- The underside of a drone's outer wing panel.
- Datum: the panel's root at its leading edge; x aft, s outboard, mm.
- The panel runs from s 4 to 1,200. Its chord falls from 328 to 162. The underside is flat but for a nose that curves up 9.
- It is bonded to a foam core that leaves strips about 30 wide unsupported, to 8 mm lips of a root rib and a tip, and to the upper skin at both edges.
- Aileron: 680 long, centred at s 620, hinge 60 ahead of the trailing edge.
- A 54 mm square servo cover, 1.5 thick, is screwed to a frame that is bonded inside the skin. It stands about 0.6 proud of the skin, its centre at s 494, 73 ahead of the hinge.
- Tubes carry the wing's bending; the skin follows, with up to 7 MPa, in compression when a gust pushes the wing down.
- Belly landings on grass; 40 a year.

The skin gives shape and closes the wing, while the tubes carry the load. It must be thin, tough on grass, and bond to foam.

Polycarbonate sheet, 0.75 mm thick, is vacuum-formed over one tool. The draw is only 9 mm, at the nose, so the sheet hardly thins. Polycarbonate dents where a brittle sheet would crack.

Thickness is set by buckling between the foam's webs. With bonded edges, a 30 mm strip holds about 6.7 × 2,200 × (0.75 / 30)² = 9 MPa, against 7 MPa expected.

The router then trims two openings. The aileron's bay is 681 mm long, which leaves 0.5 mm at each end, and starts 4.5 mm ahead of the hinge so that a lip covers the gap. Its front corners are rounded against tearing. The servo's window is 54.8 mm square, 0.4 mm clear of the cover all round. Each end stops 0.18 mm short of its neighbour, for glue.

CAD program (FreeCAD, mm):

```python
"""Right lower skin."""

import math
import FreeCAD as App
import Part
from FreeCAD import Vector

GLUE = 0.18  # bond line
CHORD = 328
TIP_S = 1200
BELLY = 0.028  # a flat-bottomed section, 10.6 % thick
SKIN = 0.75
LE_SWEEP = 4.9
TE_SWEEP = 3
ROOT_S = 4
AILERON_S = 620
AILERON_L = 680
AILERON_C = 60
AILERON_R = 7
AILERON_SERVO_S = 100
HINGE_GAP = 0.5
COVE_LIP = 4.5
SERVO = (30, 10, 35)
SERVO_AXIS = 7
SERVO_COVER = 54
SERVO_SLOT_Y = 19
HORN_R = 15
HORN_OUT = 8
ROD_L = 80


def tan(a):
    return math.tan(math.radians(a))


def steps(a, b, count):
    return [a + (b - a) * k / count for k in range(count + 1)]


def outline(corners):
    """A face parallel to XY through square corners (point, radius)."""
    turns = []
    for (a, _), (b, r), (c, _) in zip([corners[-1], *corners], corners, [*corners[1:], corners[0]]):
        back, on = (a - b).normalize(), (c - b).normalize()
        turns.append([b + back * r, b + (back + on) * (r * (1 - math.sqrt(0.5))), b + on * r] if r else [b])
    edges = []
    for turn, following in zip(turns, [*turns[1:], turns[0]]):
        if len(turn) > 1:
            edges.append(Part.Arc(*turn).toShape())
        edges.append(Part.makeLine(turn[-1], following[0]))
    return Part.Face(Part.Wire(edges))


def spline(points):
    curve = Part.BSplineCurve()
    curve.interpolate(Points=points, Parameters=[float(k) for k in range(len(points))])
    return curve.toShape()


INCIDENCE = math.degrees(math.atan(BELLY))


def edges_at(s):
    """Leading edge and chord of an outer panel; s = 0 is also the centre panel."""
    front = s * tan(LE_SWEEP)
    return front, CHORD - s * tan(TE_SWEEP) - front


def foil_point(t):
    return t * t, -(1 - t * t) * BELLY * (1 - (1 - t) ** 7)


def foil(s, off=0.0):
    """Points (x, z) along the inside of the lower skin, or off outside it, from the nose to the trailing edge."""
    front, chord = edges_at(s)
    points = []
    for t in steps(0, 1, 18):
        (x, z), (xa, za), (xb, zb) = (foil_point(v) for v in (t, t - 1e-6, t + 1e-6))
        k = -off / math.hypot(xb - xa, zb - za)
        points.append((front + chord * x - k * (zb - za), chord * z + k * (xb - xa)))
    return points


def skin_wire(s):
    inner, outer = ([Vector(x, s, z) for x, z in foil(s, off)] for off in (0, SKIN))
    outer[-1] = Vector(inner[-1].x, s, -SKIN)
    return Part.Wire([
        spline(outer),
        Part.makeLine(outer[-1], inner[-1]),
        spline(inner[::-1]),
        Part.makeLine(inner[0], outer[0]),
    ])


def hinge_in_panel():
    """On the aileron's hinge, at its middle, square to the wing's flat underside."""
    turn = App.Rotation(Vector(0, 0, 1), TE_SWEEP) * App.Rotation(Vector(0, 1, 0), -INCIDENCE)
    trailing_edge = App.Placement(Vector(sum(edges_at(AILERON_S)), AILERON_S, 0), turn)
    return trailing_edge * App.Placement(Vector(-AILERON_C, 0, AILERON_R - SKIN - GLUE / 2), App.Rotation())


SKIN_Z = SKIN + GLUE - AILERON_R  # what is glued in the lower skin starts here, from the hinge


def servo_cover():
    """Place of the aileron servo's cover."""
    servo_z = SKIN_Z + SERVO[1] / 2
    rise = -AILERON_R - HORN_OUT - (servo_z - HORN_R)
    servo_x = -math.sqrt(ROD_L**2 - rise**2)
    cover = Vector(servo_x + SERVO_AXIS, -AILERON_SERVO_S - SERVO_SLOT_Y, SKIN_Z)
    return hinge_in_panel() * App.Placement(cover, App.Rotation())


def skin_cutouts():
    """Cutters through the panel's plan: the aileron's bay and the servo's window."""
    def cutter(place, corners):
        points = [(place.multVec(Vector(x, y, 0)), r) for x, y, r in corners]
        return outline([(Vector(p.x, p.y, -40), r) for p, r in points]).extrude(Vector(0, 0, 80))
    a, b = AILERON_L / 2 + HINGE_GAP, SERVO_COVER / 2 + 0.4
    bay = cutter(hinge_in_panel(), [(-COVE_LIP, -a, 1.6), (80, -a, 0), (80, a, 0), (-COVE_LIP, a, 1.6)])
    window = cutter(servo_cover(), [(-b, -b, 4), (b, -b, 4), (b, b, 4), (-b, b, 4)])
    return [bay, window]


skin = Part.makeLoft([skin_wire(s) for s in steps(ROOT_S + GLUE, TIP_S - GLUE, 8)], True, False)
for cutout in skin_cutouts():
    skin = skin.cut(cutout)

result = skin
Part.show(result)
```
